- Holds one end of a post between two satellite decks. The post is a tube 12 across with a bar magnet inside, which steers the craft, so nothing near it may draw the field aside.
- Datum: the deck's face, on the post's axis. The post's end must stand 5 above it.
- The deck has one M4 thread on that axis, in a rib 12 deep and 10 wide. On the upper deck, this rib is all there is to stand on.
- The post is drawn tube, whose size strays by 0.1.
- During assembly four posts carry the upper deck with its equipment, under 15 kg. At launch post and magnet, 60 g, shake at 15 g.
- Each post has one of these at either end: eight a year.

The loads are small, about 37 N on each post and 9 N from shaking, so the cup only has to stand the post upright and keep it there. Steel would bend the magnet's field; 6061-T6 doesn't.

There is a single thread, right under the post, so the screw has to go in from inside the cup. The 5 mm floor takes a countersunk M4, whose head lies flush and leaves the post a flat seat at the right height. The screw sits right at the magnet's end, so it must be A4 stainless: the usual one is magnetic steel.

Above it the bore is 12.3, which gives a glue gap of 0.15 a side and swallows the tube's scatter. It is 9 deep, with a 0.5 lead-in. At 20 across, the wall is nearly 4 mm and the foot covers the rib's full width. Everything but the screw's seat is turned from bar, in two chuckings.

The model, in CadQuery:

```python
"""Magnet cup."""

import cadquery as cq

CLEAR = {2: 2.4, 2.5: 2.9, 3: 3.4, 4: 4.5, 5: 5.5, 6: 6.6}
SUNK_HEAD = {3: (6.72, 2), 4: (8.96, 2.5)}  # ISO 10642: head, key
LEAD_IN = 0.5
BOND = 0.3
POST_D = 12
CUP_D = 20
CUP_H = 14
CUP_FLOOR = 5

bore = (POST_D + BOND) / 2
cup = (
    cq.Workplane("XZ")
    .polyline(
        [
            (0, 0),
            (CUP_D / 2 - LEAD_IN, 0),
            (CUP_D / 2, LEAD_IN),
            (CUP_D / 2, CUP_H - LEAD_IN),
            (CUP_D / 2 - LEAD_IN, CUP_H),
            (bore + LEAD_IN, CUP_H),
            (bore, CUP_H - LEAD_IN),
            (bore, CUP_FLOOR),
            (0, CUP_FLOOR),
        ]
    )
    .close()
    .revolve(360, (0, 0), (0, 1))
    .copyWorkplane(cq.Workplane("XY", origin=(0, 0, CUP_FLOOR)))
    .pushPoints([(0, 0)])
    .cskHole(CLEAR[4], SUNK_HEAD[4][0], 90)
)

result = cup
```
